Our sheet-loading gantry has a crossbeam on two posts, and your part makes the joint between them. Post and crossbeam are both 200 mm square tubes with 8 mm walls. The crossbeam lies on the post, and its end is flush with the post's outer face; nothing may stick out past that face. One goes on the post's top and an identical one under the crossbeam, and fitters join the two on site with hand tools.

Each joint carries up to 5 kN downwards. When the carriage brakes, it also takes 1.8 kN across the crossbeam and 0.9 kN m about the crossbeam's length. It stands indoors. We need 120 a year.

Both tubes are closed, so the bolts must stand beside them, where a spanner reaches both ends. I put four M16 bolts in 18 mm holes, 126 mm to either side of the post's centre. A 30 mm washer then clears the tube by 11 mm, which leaves room for the weld.

The two rows are 252 mm apart, so 0.9 kN m puts 3.6 kN on a row, or 1.8 kN on a bolt. The bolt pulls 26 mm outside the tube. Over a 60 mm strip of 15 mm plate that is about 21 MPa, low for S235.

The plate is 300 x 230. It is flush with the post's outer face and runs 30 mm past the inner one, so the holes sit at 72 outward and 100 inward. It is flat, so it is laser-cut with its holes, then welded on and painted.

The model, in CadQuery:

```python
"""Post flange."""

import cadquery as cq


def pair(half, middle=0):
    return middle - half, middle + half


CLEAR = {4: 4.5, 5: 5.5, 6: 6.6, 8: 9, 10: 11, 12: 13.5, 16: 18}  # ISO 273 medium, but M16 has 18 instead of 17.5
FLANGE_T = 15
FLANGE_W, FLANGE_BOLT = 300, 126
POST_FLANGE_X, POST_BOLTS = (-100, 130), [(x, y) for x in (-72, 100) for y in pair(FLANGE_BOLT)]


def flange(xs, bolts, thickness=FLANGE_T):
    return (
        cq.Workplane("XY")
        .center(sum(xs) / 2, 0)
        .rect(xs[1] - xs[0], FLANGE_W)
        .extrude(thickness)
        .edges("|Z")
        .fillet(5)
        .cut(cq.Workplane("XY").pushPoints(bolts).circle(CLEAR[16] / 2).extrude(thickness))
    )


result = flange(POST_FLANGE_X, POST_BOLTS)
```
